- Floor of a pan-tilt camera head; it joins the pan bearing to two side plates. Datum: pan axis at the underside; x forward, y across, z up.
- Side plates: inner faces at y = ±86, M5 screws at x = ±20, z = 34, holes for 4 mm dowels at x = ±36, z = 5.
- Bearing housing below: 50 pilot, 3 high; four M5 threads at radius 31, 45 degrees to x. A worm wheel turns on the axis: its hub is 36 where it meets the floor's top, its rim 66 and 7 above the floor.
- Worm drive on top: M5 threads at (-20, 58) and (16, 58); it must slide 0.4 to set the mesh.
- Board bracket on top: M4 at (-45, ±34).
- Front and rear covers seal on 45 degree faces that start at x = ±46.3, z = 0; M4 at y = ±78, square to these faces at x = ±52.7, z = 6.3.
- Condensation must drain: M12 × 1.5 plug.
- Load: 48 N m from any side. Outdoors. 60 a year.

Pilot, dowels and sealing slopes have to agree with each other, so the floor is milled from solid 6061 in two set-ups. A folded floor would need separate blocks for nearly every thread.

The plate is 10 mm thick, 172 mm long and 112 mm wide. A sideways shove sends half of the 48 N m to each side plate. Across the middle, where the 39 mm hole, the pilot's recess and the sloping edges weaken the plate, that gives about 28 MPa.

At both ends a lug, 60 mm wide and 7 mm thick, rises for the side plates' screws. The dowels are pressed into the plate's ends below them.

The bearing housing's screws are sunk from above, out of the worm wheel's way. The drive's screws come from below, in 11 mm counterbores 6 mm deep. Their 5.8 mm holes allow the 0.4 mm of setting.

The drain's thread lies in a free corner at (-37, -70). Remaining threads and the dowel holes are made in a jig. The finish is white powder. The pilot's recess, the dowel holes, the threads, the drive's 5.8 mm holes and the faces that meet the bearing housing, the drive and the side plates are masked: a coat of some 0.07 mm would close the pilot's 0.04 mm of play and cut the drive's setting from 0.4 to 0.33 mm.

The model, in OpenSCAD:

```openscad
// Head floor. The origin lies on the pan axis, 122 above the underside: z = -122 here is z = 0 in the brief.

$fn = 96;

CLEAR = 5.5;  // ISO 273 clearance hole, M5
SKIN = 2;
SMALL_DOWEL = [4, 10];
PRESSED = -0.01;
GLAND_D = 12;
FOAM_GAP = 2;
HEAD_D = 66;
HEAD_W = 96;
HEAD_BOTTOM = -122;
HEAD_CHAMFER = 14;
CHEEK_IN = 86;
HEAD_DRAIN_AT = [-37, -70];
CHEEK_SCREW_X = 20;
CHEEK_SCREW_Z = -88;
COVER_SCREW_Y = 78;
HEAD_FLOOR_T = 10;
LUG_T = 7;
LUG_W = 60;
CHEEK_DOWEL_X = 36;
FLOOR_TOP = HEAD_BOTTOM + HEAD_FLOOR_T;
RING_W = 7;
PAN_RING_Z = [-151, -126];
PAN_PILOT_D = 50;
PAN_BOLT_R = 31;
CARRIER_X = -36;
LEG_Y = 34;
CENTRES = 39;
WORM_BOLT_X = [-20, 16];
WORM_BOLT_Y = 19;
MESH_HOLE = 5.8;
MESH_SINK = [11, 6];  // the block slides 0.4 each way to set the backlash
SIDES = [1, -1];
eps = 0.01;

// A hole that goes down from the origin; sink: the diameter of a 90 degree countersink.
module hole(d, depth, sink = 0) {
    translate([0, 0, -depth])
        cylinder(h = depth + eps, d = d);
    if (sink > 0)
        translate([0, 0, -(sink - d) / 2])
            cylinder(h = (sink - d) / 2 + eps, r1 = d / 2, r2 = sink / 2 + eps);
}

// The lowest 10 mm of the head's outline, drawn in under the two covers.
module head_core(by) {
    foot = HEAD_D - HEAD_CHAMFER - by * sqrt(2);
    edge = HEAD_D - 10;
    shoulder = HEAD_BOTTOM + edge - foot;
    polygon([
        [foot, HEAD_BOTTOM], [edge, shoulder], [edge, FLOOR_TOP],
        [-edge, FLOOR_TOP], [-edge, shoulder], [-foot, HEAD_BOTTOM]
    ]);
}

module lug() {
    translate([-LUG_W / 2, CHEEK_IN - LUG_T, FLOOR_TOP - eps])
        cube([LUG_W, LUG_T, CHEEK_SCREW_Z + 8 - FLOOR_TOP + eps]);
}

module cheek_holes() {
    for (side = SIDES, e = SIDES) {
        translate([e * CHEEK_SCREW_X, side * HEAD_W, CHEEK_SCREW_Z])
            rotate([-90 * side, 0, 0])
                hole(5, 20);
        translate([e * CHEEK_DOWEL_X, side * CHEEK_IN, HEAD_BOTTOM + HEAD_FLOOR_T / 2])
            rotate([-90 * side, 0, 0])
                hole(SMALL_DOWEL[0] + PRESSED, 7);
    }
}

module pan_holes() {
    translate([0, 0, HEAD_BOTTOM - eps])
        cylinder(h = PAN_RING_Z[1] + RING_W - HEAD_BOTTOM + eps, d = PAN_PILOT_D);
    translate([0, 0, FLOOR_TOP])
        hole(39, HEAD_FLOOR_T + eps);
    for (k = [0:3])
        rotate([0, 0, 45 + 90 * k])
            translate([PAN_BOLT_R, 0, FLOOR_TOP])
                hole(CLEAR, 30, 2.24 * 5);
}

module mesh_holes() {
    for (x = WORM_BOLT_X)
        translate([x, CENTRES + WORM_BOLT_Y, 0]) {
            translate([0, 0, FLOOR_TOP])
                hole(MESH_HOLE, HEAD_FLOOR_T + eps);
            translate([0, 0, HEAD_BOTTOM - eps])
                cylinder(h = MESH_SINK[1] + eps, d = MESH_SINK[0]);
        }
}

module cover_holes() {
    run = 3.5;
    for (end = [0, 180], s = SIDES)
        rotate([0, 0, end])
            translate([HEAD_D - HEAD_CHAMFER + run, s * COVER_SCREW_Y, HEAD_BOTTOM + run])
                rotate([0, 135, 0])
                    hole(4, 16);
}

difference() {
    union() {
        rotate([90, 0, 0])
            linear_extrude(height = 2 * CHEEK_IN, center = true)
                head_core(SKIN + FOAM_GAP);
        lug();
        mirror([0, 1, 0]) lug();
    }
    cheek_holes();
    pan_holes();
    mesh_holes();
    for (s = SIDES)
        translate([CARRIER_X - 9, s * LEG_Y, FLOOR_TOP + SKIN])
            hole(4, 20);
    translate([HEAD_DRAIN_AT[0], HEAD_DRAIN_AT[1], FLOOR_TOP])
        hole(GLAND_D, HEAD_FLOOR_T + eps);  // M12 x 1.5
    cover_holes();
}
```
